Two bars join the feet of a rolling clothes rail and carry shoes and boxes between them. This is the brief for one bar.

- Datum: the middle of the bar. The blind sockets in the feet end at ±396 mm and open at about ±366 mm.
- Each socket has a round bore of 15.17 mm at its floor and 15.24 mm near its mouth. Three lands at the floor, 14.9 mm across, must grip the bar.
- The bar is tapped in with a soft mallet.
- Load: 20 N spread along it.
- The rack is top-heavy, so weight down here is welcome, within reason: the whole rack must be light enough to carry upstairs.
- It is in sight, indoors, near damp laundry at times.
- 200,000 a year.

Steel tube suits this: stiff, heavy for its size, and ready once sawn. I take welded 15 mm stock in mild steel, cut square to 792 mm so that it reaches both socket floors. Powder coating, 60 µm thick, brings it to 15.12 mm. That still enters the bore and is 0.22 mm tight on the lands.

The load hardly matters. With 20 N over the 731 mm between the feet, the bending moment is 20 × 731 / 8 = 1,830 N mm, and the stress about 15 MPa. The wall is therefore chosen for weight: 0.8 mm gives 0.22 kg a bar, about 50 g more than 0.6 mm would, and all of it close to the floor.

The ends stay plain, with no holes or flattening, because the sockets hold and hide them.

The model, in CadQuery:

```python
"""Bottom bar, along z from one end at z = 0; its middle, the brief's datum, is at z = 396."""

import cadquery as cq

SPAN = 765  # between the uprights
BAR_D = 15
BAR_WALL = 0.8
FOOT_W = 34
FOOT_WALL = 3.5
BAR_END = FOOT_W / 2 - FOOT_WALL
BAR_L = SPAN + 2 * BAR_END

result = (
    cq.Workplane("XY")
    .circle(BAR_D / 2)
    .circle(BAR_D / 2 - BAR_WALL)
    .extrude(BAR_L)
)
```
